In a patrol robot's neck, two upright plates swing about the tilt axis and carry the camera head; this part joins them at the front and keeps them square. Their inner faces are 98 mm apart. Each has 4.5 mm holes for M4 screws 53 mm ahead of the tilt axis, one level with it and one 34 mm higher. A level plate, 10 mm thick, butts against the part's rear face, with its top 51 mm above the axis. The link inside swings with a radius of 29 mm about the same axis. Only the left plate is driven, with up to 20 N m. Every gram here is lifted by the neck. Outdoors, in full view; 60 a year.

With the drive on one side only, the two plates would rack against each other, so the tie between them is a broad plate and not a pair of spacers. It is 98 mm wide, 58 high and 8 thick, laser cut from 6061-T6.

The screws come in through the side plates, so the threads lie in the part's edges: M4, 9 mm deep, two on each side. An 8 mm edge leaves about 2 mm of metal beside each thread. If the whole 20 N m went through one pair, 34 mm apart, each screw would carry 588 N, or 67 MPa in shear.

A window of 56 x 36 mm, with 17 mm corners, saves about 38 g. It leaves 21 mm on each side, enough for the threads and their drill points.

The upper edge is level with the top plate. The rear face stays 49 mm ahead of the axis, well clear of the link.

CAD program (OpenSCAD, mm):

```openscad
// Tilt front. y is the height above the floor, with the tilt axis at y = 712;
// z points back toward that axis, from the front face at z = 0.

$fn = 96;

PITCH = 0.7;  // M4
LINK_T = 5;
LINK_GAP = 1;
LOWER_IN = 37;
BRACKET_FRONT = [-12, -4];
BRACKET_TOP = [753, 763];

SIDES = [-1, 1];
UPPER_IN = LOWER_IN + LINK_T + LINK_GAP;
BRACKET_IN = UPPER_IN + LINK_T + LINK_GAP;
BRACKET_FRONT_SCREWS = [712, 746];  // heights
BRACKET_FOOT = 705;

eps = 0.01;

module oblong(x0, x1, y0, y1, r) {
    translate([x0 + r, y0 + r])
        offset(r = r)
            square([x1 - x0 - 2 * r, y1 - y0 - 2 * r]);
}

// Blind holes end in the drill's point, and tapped ones are drilled deeper than the thread.
module tap(d, deep) {
    core = (d - PITCH) / 2;
    foot = deep + 3 * PITCH;
    rotate_extrude()
        polygon([
            [0, -1], [d / 2, -1], [d / 2, deep],
            [core, deep], [core, foot], [0, foot + 0.6 * core]
        ]);
}

// A plate between two link plates: x across the robot, tapped in both edges.
module cross_plate(half, span, thick, edge_taps) {
    difference() {
        translate([-half, span[0], 0])
            cube([2 * half, span[1] - span[0], thick]);

        // window
        translate([0, 0, -eps])
            linear_extrude(height = thick + 2 * eps)
                children();

        for (side = SIDES, v = edge_taps)
            translate([side * half, v, thick / 2])
                rotate([0, -90 * side, 0])
                    tap(4, 9);
    }
}

module tilt_front() {
    cross_plate(BRACKET_IN, [BRACKET_FOOT, BRACKET_TOP[1]],
                BRACKET_FRONT[1] - BRACKET_FRONT[0], BRACKET_FRONT_SCREWS)
        oblong(-28, 28, 713, 749, 17);
}

tilt_front();
```
